This plate is the spine of a powered walking exoskeleton. It carries the hip frame's torque up to the shoulder straps. Positions are in mm from the centre line at hip-axis height, x to the wearer's right and y up.

- Hip rail, behind: four M5 screws from the front at x ±13 and ±38, y 160.
- Waist belt, in front: four 4 mm rivets at the same x, y 140.
- Shoulder straps: M5 threads at (±79.7, 378.9).
- Electronics case, behind: M4 threads at (±54, 195) and (±54, 345).
- Back shell, in front: M3 threads at (±33, 215) and (±62, 345).
- Brake resistor and thermal switch: M3 threads at (-60, 288) and (-65, 301). Both need metal behind them to take heat.
- Load: 77 N m a side at the rail, tilting fore and aft, reversing, held at the strap screws.
- Free depth: 15 mm. Worn over clothes, in sweat and drizzle.
- 100 a year.

The load comes in low and close to the middle and leaves high and wide, so the plate is a V: a 92 mm foot and two uprights that taper from 18 to 11 mm.

The root of an upright sees most. Its moment is 77 × 208 / 219 = 73 N m, and 18 × 12² / 6 = 432 mm³ gives 169 MPa. In 7075-T6, which yields at about 460 MPa, that leaves a factor of 2.7. 6061 would leave 1.6.

That is for single peaks. The load reverses, and 7075-T6 bears only about 160 MPa for 500 million reversals when it is bare and polished, and perhaps a third less when anodised, 107 MPa: a factor of 0.63, so the plate would not last for ever with the full load at every step. For that it must be 15 mm thick, which takes the whole free depth, with roots 22 mm wide: 22 × 15² / 6 = 825 mm³ gives 88 MPa, a factor of 1.2. Walking takes about 5 N m rms of a hip's 34 N m peak, which is 169 × 5 / 34 = 25 MPa rms here. Even peaks of three times that, 75 MPa, the plate bears as drawn.

The outline is flat, so it is cut from 12 mm plate by water jet, without a tool. A laser would melt the edge and leave fine cracks in 7075, and this edge is bent to and fro. Holes of 3 to 5.5 mm would come out tapered from the jet at that thickness; they are drilled in a jig afterwards, and the threads are tapped. Bare 7075 pits in sweat, so the finished plate is black anodised.

The case screws and the lower shell screws miss the uprights and get 12 mm lugs, run out into the uprights by slanted flanks. The upper shell screws share the case's lugs. The left upright widens into a seat behind the resistor, which spreads its heat into the plate. The strap eyes are 17 mm across. Three 13 mm holes pierce the foot.

The part in FreeCAD (millimetres):

```python
"""Back plate. Its two uprights lead the hips' torque into the shoulder straps and the back shell: 169 MPa at the uprights' roots under 77 N m a side."""

import math
import FreeCAD as App
import Part
from FreeCAD import Vector

SIDES = (1, -1)
CLEAR = {2.5: 2.9, 3: 3.4, 4: 4.5, 5: 5.5, 6: 6.6}
WEB = 25
CHEST_Z = 432
CHEST_X = 92
SHOULDER_LEAN = 13
SHOULDER_RISE, SHOULDER_TAIL = 20, 78
BACK_T, BACK_FOOT_W, BACK_FOOT_Y, UPRIGHT_W, LUG_D, EYE_D = 12, 92, (133, 171), (18, 11), 12, 17
BACK_FOOT_HOLES, BACK_FOOT_HOLE_D = [(x, 145) for x in (-25.5, 0, 25.5)], 13
BACK_SHELL_SCREWS = ((33, 215), (62, 345))
RAIL_Y = 160
RAIL_SCREWS = (-38, -13, 13, 38)
BELT_RIVET_Y = 140
CASE_Y = 270
CASE_SCREWS = (108, 150)
RESISTOR_AT, RESISTOR_WINDOW, RESISTOR_DROP = (-60, 18), (18, 30), 7
CUT_OUT_AT = (-65, 31)


def sin(degrees):
    return math.sin(math.radians(degrees))


def cos(degrees):
    return math.cos(math.radians(degrees))


def grid_of(width, height):
    return [(i * width / 2, j * height / 2) for i in (-1, 1) for j in (-1, 1)]


BELT_RIVETS = [(x, BELT_RIVET_Y) for x in RAIL_SCREWS]
HEM_HOLE = 16
# From the strap's anchor on the chest down to its screw on the back, along the leaning strap
STRAP_DROP = WEB / 2 + SHOULDER_TAIL - HEM_HOLE - SHOULDER_RISE


def both(width, middle=0):
    return middle - width / 2, middle + width / 2


BACK_EYES = [(-s * (CHEST_X - STRAP_DROP * sin(SHOULDER_LEAN)), CHEST_Z - STRAP_DROP * cos(SHOULDER_LEAN)) for s in SIDES]
CASE_HOLES, SHELL_HOLES = [(x, CASE_Y + y) for x, y in grid_of(*CASE_SCREWS)], [(side * x, y) for x, y in BACK_SHELL_SCREWS for side in SIDES]
BACK_THREADS = {5: BACK_EYES, 4: CASE_HOLES, 3: [(x, CASE_Y + y) for x, y in (RESISTOR_AT, CUT_OUT_AT)] + SHELL_HOLES}
BACK_HOLES = {CLEAR[5]: [(x, RAIL_Y) for x in RAIL_SCREWS], 4.1: BELT_RIVETS, BACK_FOOT_HOLE_D: BACK_FOOT_HOLES}


def upright_x(y):
    (eye_x, eye_y), root = max(BACK_EYES), BACK_FOOT_W / 2 - UPRIGHT_W[0] / 2
    return root + (eye_x - root) * (y - BACK_FOOT_Y[1]) / (eye_y - BACK_FOOT_Y[1])


def low_points(points):
    """The points on the plate's lower face."""
    return [Vector(x, y, -BACK_T) for x, y in points]


def plate(points):
    corners = low_points(points)
    return Part.Face(Part.makePolygon(corners + corners[:1])).extrude(Vector(0, 0, BACK_T))


def upright_edges(shape, y):
    """The edges through the plate's thickness at a height y."""
    return [e for e in shape.Edges
            if abs(e.CenterOfMass.y - y) < 0.01 and abs(e.CenterOfMass.z + BACK_T / 2) < 0.01]


def lug(x, y):
    """A round lug that runs out into its upright."""
    side = math.copysign(1, x)
    tip = x + side * math.copysign(LUG_D / 2, abs(x) - upright_x(y))
    points = low_points([(x, y + LUG_D / 2), (side * upright_x(y + LUG_D), y + LUG_D),
                         (side * upright_x(y - LUG_D), y - LUG_D), (x, y - LUG_D / 2)])
    sides = [Part.LineSegment(a, b).toShape() for a, b in zip(points, points[1:])]
    end = Part.Arc(points[-1], Vector(tip, y, -BACK_T), points[0]).toShape()
    return Part.Face(Part.Wire(sides + [end])).extrude(Vector(0, 0, BACK_T))


eye_x, eye_y = max(BACK_EYES)
half = [(BACK_FOOT_W / 2, BACK_FOOT_Y[0]), (BACK_FOOT_W / 2, BACK_FOOT_Y[1]), (eye_x + UPRIGHT_W[1] / 2, eye_y), (eye_x - UPRIGHT_W[1] / 2, eye_y),
        (BACK_FOOT_W / 2 - UPRIGHT_W[0], BACK_FOOT_Y[1])]
piece = plate(half + [(-x, y) for x, y in half[::-1]])
piece = piece.makeFillet(12, upright_edges(piece, BACK_FOOT_Y[1]))
piece = piece.makeFillet(5, upright_edges(piece, BACK_FOOT_Y[0]))

# Eyes for the straps, lugs for case and shell, and a seat for the brake resistor, each run out into its upright
additions = []
for x, y in BACK_EYES:
    eye = Part.makeCylinder(EYE_D / 2, BACK_T, Vector(x, y, -BACK_T))
    # The cylinder's seam lies inside the upright
    eye.rotate(Vector(x, y, 0), Vector(0, 0, 1), -90)
    additions.append(eye)
for x, y in CASE_HOLES + SHELL_HOLES[:2]:
    additions.append(lug(x, y))
(left, right), (low, high) = both(RESISTOR_WINDOW[0] + 2, RESISTOR_AT[0]), both(RESISTOR_WINDOW[1] + 2, CASE_Y + RESISTOR_AT[1] - RESISTOR_DROP)
additions.append(plate([(-upright_x(low - 12), low - 12), (right, low), (right, high), (-upright_x(high + 30), high + 30), (left, high), (left, low)]))
for addition in additions:
    piece = piece.fuse(addition).removeSplitter()

holes = [Part.makeCylinder(d / 2, BACK_T + 2, Vector(x, y, -BACK_T - 1))
         for d, places in (*BACK_THREADS.items(), *BACK_HOLES.items()) for x, y in places]
piece = piece.cut(Part.makeCompound(holes))

result = piece
Part.show(result)
```
